The H14 filter of a one-person cleanroom air shower is clamped against a 1.5 mm steel sheet round a window 1,180 mm wide and 570 mm high, and we need the upright member that keeps this sheet flat behind each short side of the window. It is joined to the sheet and, at 45° corners, to two level members whose inner edges are 570 mm apart and outer edges 660 mm; these carry M6 clamp studs 30 mm above and below the window. The filter's sponge gasket needs an even squeeze of 2 mm and pushes on the sheet with about 0.75 N per mm of its length; there is 68 mm of room behind the sheet, in air of 5 to 40 °C, and 500 pieces are needed a year.

A sponge gasket seals only where its seat stays flat, so this bar needs depth square to the sheet. I use S235 angle, 45 × 30 × 3 mm, sawn from stock, welded in and powder coated with the assembly.

The 45 mm leg lies on the sheet from the window's edge outward. That is the width the level members need to reach past their studs, so the mitres meet. The 30 mm leg stands along the outer edge, out of the air that goes through the window.

The angle has about 16,400 mm⁴. Under the gasket it bends by 5 × 0.75 × 615⁴ / (384 × 210,000 × 16,400) = 0.4 mm, against 2 mm of squeeze. A flat bar of 45 × 3 has only 101 mm⁴ and would bend some 160 times as far.

The bar is 660 mm long outside and 570 mm at the window. It has no holes, because all the studs sit in the level members.

CAD program (CadQuery, mm):

```python
"""Seat short bar."""

import cadquery as cq

SEAT_WINDOW, SEAT_BAR, SEAT_LEG, SEAT_BAR_T = (1180, 570), 45, 30, 3  # the wide leg of the angle lies on the seat
SEAT_H = SEAT_WINDOW[1] + 2 * SEAT_BAR


def angle_bar(wide, high, wall, length):
    """An angle along x: its heel on the origin."""
    return (
        cq.Workplane("YZ")
        .polyline([(0, 0), (wide, 0), (wide, wall), (wall, wall), (wall, high), (0, high)])
        .close()
        .extrude(length / 2, both=True)
    )


def mitred(bar, wide, high, length):
    """A bar along x, mitred at both ends; its long side is y = 0."""
    envelope = (
        cq.Workplane("XY")
        .polyline([(-length / 2, 0), (length / 2, 0), (length / 2 - wide, wide), (wide - length / 2, wide)])
        .close()
        .extrude(high)
    )
    return bar.intersect(envelope)


length = SEAT_H

result = mitred(angle_bar(SEAT_BAR, SEAT_LEG, SEAT_BAR_T, length), SEAT_BAR, SEAT_LEG, length)
```
